- Leads 63 A from a wire terminal to a contact tip in a switch; 180,000 a year.
- Datum: the switch's shaft axis, with x sideways and y outward.
- The tip's head rests on a face at y = 14.3 mm, centred at x = 7.4 mm. Its rivet shank is 2.5 mm. The opposite contact mirrors this one, so stay at x = 4 mm or more.
- Terminal: an M5 screw meets the surface at x = 17.9, y = 12.0 mm, leaning 20° outward. It stands 0.7 mm off the middle of the width, to leave room for a thick wire. Tightening torque is 2 Nm.
- Two insulating floors, 15.1 mm apart along the shaft, can grip the edges up to 0.8 mm deep each.
- The terminal end must stay within x = 25 mm.
- Warm, with arcs near the tip.

One bent strip serves as tongue and terminal. The tongue lies level at 14.3 mm under the tip; from x = 11.5 mm the leg bends 20° inward, square to the leaning screw. The leg is 11.8 mm long and ends at about x = 22.6 mm.

I use 2 mm brass. It conducts less well than copper but holds a thread, and the section is generous: 16.4 mm wide gives 33 mm², or 1.9 A/mm². That width also puts both edges about 0.65 mm into the floors, where they can be gripped along their whole length against the screw's torque.

Two millimetres hold too few turns of M5, so the die draws a collar that adds 1 mm. The 3 mm of thread gives nearly four turns at 0.8 mm pitch. The inner bend radius equals the thickness, which brass takes without cracking. Stamping pierces, draws, taps and bends it in one strip; silver plating follows.

The part in CadQuery (millimetres):

```python
"""Fixed contact. The tongue carries the tip; the leg is the terminal, and slopes so that it stays deep between the insulating floors"""

from math import radians, tan
import cadquery as cq

END_PLAY = 0.15
PITCH = 18.1
FLOOR = 3
SEAT = 0.8
CONTACT_Y, CONTACT_T, CONTACT_FROM, KNEE_X, SLOPE, LEG, COLLAR_H = 14.3, 2, 4.5, 11.5, 20, 11.8, 1
TERMINAL_AT = 6.8
TERMINAL_OFF = 0.7
TIP_X = 7.4
TIP_SHANK = 2.5
ROOM = PITCH - FLOOR - 2 * END_PLAY
CONTACT_W = ROOM + 2 * SEAT
KNEE = cq.Plane(cq.Location((KNEE_X, CONTACT_Y, 0), (0, 0, -SLOPE)))  # x runs down the terminal's face
TERMINAL = cq.Plane(
    origin=KNEE.toWorldCoords((TERMINAL_AT, 0, TERMINAL_OFF)), xDir=(0, 0, 1), normal=KNEE.yDir
)


def contact_blank():
    """A fixed contact seen along the shaft: a level tongue and a sloping terminal leg."""
    t = CONTACT_T
    inner = (KNEE_X - t * tan(radians(SLOPE / 2)), CONTACT_Y - t)
    return (
        cq.Workplane("XY")
        .moveTo(CONTACT_FROM, CONTACT_Y)
        .lineTo(KNEE_X, CONTACT_Y)
        .polarLine(LEG, -SLOPE)
        .polarLine(t, -SLOPE - 90)
        .lineTo(*inner)
        .lineTo(CONTACT_FROM, CONTACT_Y - t)
        .close()
        .extrude(CONTACT_W / 2, both=True)
        .edges("|Z")
        .edges(cq.selectors.NearestToPointSelector((KNEE_X, CONTACT_Y, 0)))
        .fillet(2 * t)
        .edges("|Z")
        .edges(cq.selectors.NearestToPointSelector((*inner, 0)))
        .fillet(t)
    )


collar = cq.Workplane(TERMINAL).circle((5 + CONTACT_T) / 2).extrude(-(CONTACT_T + COLLAR_H))
screw_hole = cq.Workplane(TERMINAL).circle(2.5).extrude(2 * (CONTACT_T + COLLAR_H), both=True)  # M5
tip_hole = (
    cq.Workplane("XZ", origin=(TIP_X, CONTACT_Y, 0))
    .circle(TIP_SHANK / 2)
    .extrude(2 * CONTACT_T, both=True)
)

result = contact_blank().union(collar).cut(screw_hole).cut(tip_hole)
```
